On the outside of the robot's right thigh, the end of the hip rod and its retaining clip are in plain view. They need a coloured cover that a child can't pull off, 100,000 a year.

Measure outwards from the thigh's mid-plane, and rearwards and upwards from the hip axis. The 4 mm rod ends 22.6 mm out on the hip axis; its clip is 7 mm across. The thigh's surface flares from 19.8 mm out at the axis to about 26 mm at 35 mm below it. At (1, -28) the thigh has a 1.75 mm pilot hole. Round it, 7.8 mm across, the flare is faced off at 25.0 mm out, which leaves a flat on the lower side only. At (5, -11) it has a plain 2.6 mm hole.

The hanging hand's thumb passes close by, so stay within 36 mm of the mid-plane.

The cover carries no load, so a thin ABS moulding in the right colour does, without paint. It is a hollow shell with 1.4 mm walls, about 50 mm tall and 24 mm wide, and at most about 31.5 mm out.

Its edge follows the thigh's flared surface with 0.15 mm of clearance, which leaves no gap for a fingernail. The hollow behind its upper end takes the rod and clip.

One screw holds it. A 7.2 mm boss ends 25.0 mm out and bears on the thigh's flat close below the screw, so tightening bends the shell little. Above the screw the thigh's surface falls away from the boss. The head sits in a 4.8 mm well, with 1.6 mm of plastic under it. A tapered peg, 2.4 mm at its tip, enters the second hole and keeps the panel from turning about the screw. Boss, well and peg all lie along the pull, so the mould is simple.

The model, in CadQuery:

```python
"""Right thigh panel."""

import math
import cadquery as cq

PIN_DRAFT = 0.011
FLANK = 0.06
END_DRAFT = 0.025
FAR = 66
SUNK = 2
SECTIONS = 20
WELL_D = 4.8
TUBE_D = 7.4
CLEAR_D = 2.5


def boss(at, d, h0, h1=FAR):
    """A round pocket or boss, d across at h0."""
    return cq.Workplane(obj=cq.Solid.makeCone(d / 2, d / 2 + PIN_DRAFT * (h1 - h0), h1 - h0, cq.Vector(h0, *at), cq.Vector(1, 0, 0)))


def rod(at, d, h0, h1):
    return cq.Workplane("YZ", origin=(h0, *at)).circle(d / 2).extrude(h1 - h0)


def running(steps):
    """The running total of the steps, from 0."""
    totals = [0]
    for step in steps:
        totals.append(totals[-1] + step)
    return totals


def count_to(keys, key):
    """How many of the rising keys are not above key."""
    return sum(k <= key for k in keys)


def fair(rows, count=160):
    """Many rows on curves that pass through the given ones and never overshoot them."""
    steps = [math.dist(a[:4], b[:4]) for a, b in zip(rows, rows[1:])]
    rates = [[(q - p) / s for p, q in zip(a, b)] for a, b, s in zip(rows, rows[1:], steps)]
    slopes = [rates[0], *([2 * p * q / (p + q) if p * q > 0 else 0 for p, q in zip(a, b)] for a, b in zip(rates, rates[1:])), rates[-1]]
    starts, out = running(steps), []
    for i in range(count):
        run = starts[-1] * i / (count - 1)
        k = min(count_to(starts, run), len(steps)) - 1
        t, s = (run - starts[k]) / steps[k], steps[k]
        out.append([(1 + 2 * t) * (1 - t) ** 2 * a + t * (1 - t) ** 2 * s * p + t * t * (3 - 2 * t) * b + t * t * (t - 1) * s * q for a, b, p, q in zip(rows[k], rows[k + 1], slopes[k], slopes[k + 1])])
    return out


def row_at(rows, keys, key):
    k = min(max(count_to(keys, key), 1), len(keys) - 1)
    t = min(max((key - keys[k - 1]) / (keys[k] - keys[k - 1]), 0), 1)
    return [a + (b - a) * t for a, b in zip(rows[k - 1], rows[k])]


def inset_rows(rows, inset):
    """The rows of the surface that lies inset inside these (outside, if negative)."""
    keys, pick = [r[0] for r in rows], min if inset > 0 else max
    first, last = keys[0] + inset, keys[-1] - inset
    out = []
    for key in keys:
        v = first + (last - first) * (key - keys[0]) / (keys[-1] - keys[0])
        near = [(row_at(rows, keys, v + abs(inset) * math.sin(t)), inset * math.cos(t)) for t in (k * math.pi / 24 for k in range(-12, 13))]
        u0, u1, h = (way * pick(way * r[i] - d for r, d in near) for i, way in ((1, -1), (2, 1), (3, 1)))
        own = row_at(rows, keys, v)
        shrink = [(u1 - u0) / (own[2] - own[1]), h / own[3]] * 2
        out.append([v, u0, u1, h, *(c * min(s, 1 - 0.35 * inset / max(c, 2)) for c, s in zip(own[4:], shrink))])
    return out


def bspline(poles):
    """A clamped, uniform cubic B-spline, drawn through its knots."""
    p = poles
    points = [
        p[0],
        (p[1] * 3 + p[2] * 7 + p[3] * 2) * (1 / 12),
        *((a + b * 4 + c) * (1 / 6) for a, b, c in zip(p[2:], p[3:], p[4:-2])),
        (p[-4] * 2 + p[-3] * 7 + p[-2] * 3) * (1 / 12),
        p[-1],
    ]
    tangents = [(p[1] - p[0]) * 3, (p[-1] - p[-2]) * 3]
    return cq.Edge.makeSpline(points, tangents=tangents, parameters=[float(k) for k in range(len(points))], scale=False)


def body(skin, inset=0, sunk=SUNK):
    """Half a sculpted body, lofted along v. A row is (v, u0, u1, height, then the width and height of the bevel at u0 and at u1).
    soft blends the bevels; crown lifts the middle. u, v and height run along Y, Z and X."""
    rows, soft, crown = skin
    rows = fair(sorted(rows))
    middle, length = (rows[0][0] + rows[-1][0]) / 2, (rows[-1][0] - rows[0][0]) / 2
    rows = inset_rows(rows, inset) if inset else rows
    run = running(math.hypot(b[0] - a[0], max(abs(q - p) for p, q in zip(a[1:4], b[1:4]))) for a, b in zip(rows, rows[1:]))
    sections = []
    for k in range(SECTIONS):
        v, u0, u1, h, a0, b0, a1, b1 = row_at(rows, run, run[-1] * k / (SECTIONS - 1))
        drop = crown * (u1 - u0 - a0 - a1)
        corners = [cq.Vector(*c) for c in ((u0 - FLANK * sunk, -sunk), (u0 + FLANK * (h - b0), h - b0), (u0 + a0, h - drop), (u1 - a1, h - drop), (u1 - FLANK * (h - b1), h - b1), (u1 + FLANK * sunk, -sunk))]
        poles = [corners[0]]
        for i in range(1, 5):
            before, after = (corners[i] + (corners[j] - corners[i]) * (soft / 2) for j in (i - 1, i + 1))
            poles += [before + cq.Vector(0, drop * soft * (i == 3)), corners[i], after + cq.Vector(0, drop * soft * (i == 2))]
            if i == 2:
                poles.append(cq.Vector((u0 + a0 + u1 - a1) / 2, h))
        spots = [cq.Vector(p.y, p.x, v - END_DRAFT * p.y * (v - middle) / length) for p in [*poles, corners[-1]]]
        sections.append(cq.Wire.assembleEdges([bspline(spots), cq.Edge.makeLine(spots[-1], spots[0])]))
    return cq.Workplane(obj=cq.Solid.makeLoft(sections))


THIGH_SIDE = ((-62, -30.5, 22.5), (-50, -31.5, 23.5), (-35, -30.5, 23), (-15, -25.5, 21), (0, -20, 19.3), (9, -17, 17), (15.5, -11, 11), (19, -3.5, 3.5))
THIGH_OUTER = (tuple((*row, h, a, b, c, d) for row, (h, a, b, c, d) in zip(THIGH_SIDE, ((29.5, 11, 11, 2.5, 2.5), (29, 12, 12, 4, 4), (26, 12, 11, 8, 7), (22.5, 8, 9, 6, 7), (19.8, 5, 8, 5, 7), (18.3, 4, 7, 4, 7), (16.5, 3, 5.5, 3, 5.5), (12, 1.5, 2, 1.5, 2)))), 0.2, 0.005)
THIGH_PANEL = (((-42, -13, -4, 30, 2, 2, 2, 2), (-39, -15, -1, 31.5, 3, 3, 3, 3), (-34, -15, 8, 31, 3.5, 3, 3.5, 3), (-28, -15, 11, 30.2, 4, 3, 4, 3), (-5, -14, 11.5, 26, 4, 3, 4, 3), (4, -12, 10.5, 24, 4, 3, 4, 3), (8.5, -6.5, 6, 21, 2.5, 2, 2.5, 2)), 0.5, 0.03)
PANEL_SCREW, PANEL_SEAT, PANEL_PEG = (1, -28), 26.6, (5, -11)


def make_left_thigh_panel():
    below = cq.Workplane("YZ", origin=(12, 0, 0)).rect(200, 200).extrude(-100)
    outside = (
        body(THIGH_PANEL)
        .cut(below, clean=False)
        .cut(boss(PANEL_SCREW, WELL_D, PANEL_SEAT), clean=False)
    )
    room = (
        body(THIGH_PANEL, 1.4, SUNK - 1)
        .union(body(THIGH_OUTER, -0.15, sunk=0.5), clean=False)
        .cut(boss(PANEL_SCREW, TUBE_D - 0.2, PANEL_SEAT - 1.6), clean=False)
        .cut(boss(PANEL_PEG, 2.4, 20), clean=False)
        .union(rod(PANEL_SCREW, CLEAR_D, 20, PANEL_SEAT + 0.5), clean=False)
    )
    return outside.cut(room, clean=False)


piece = make_left_thigh_panel()

result = piece.mirror("YZ")
```
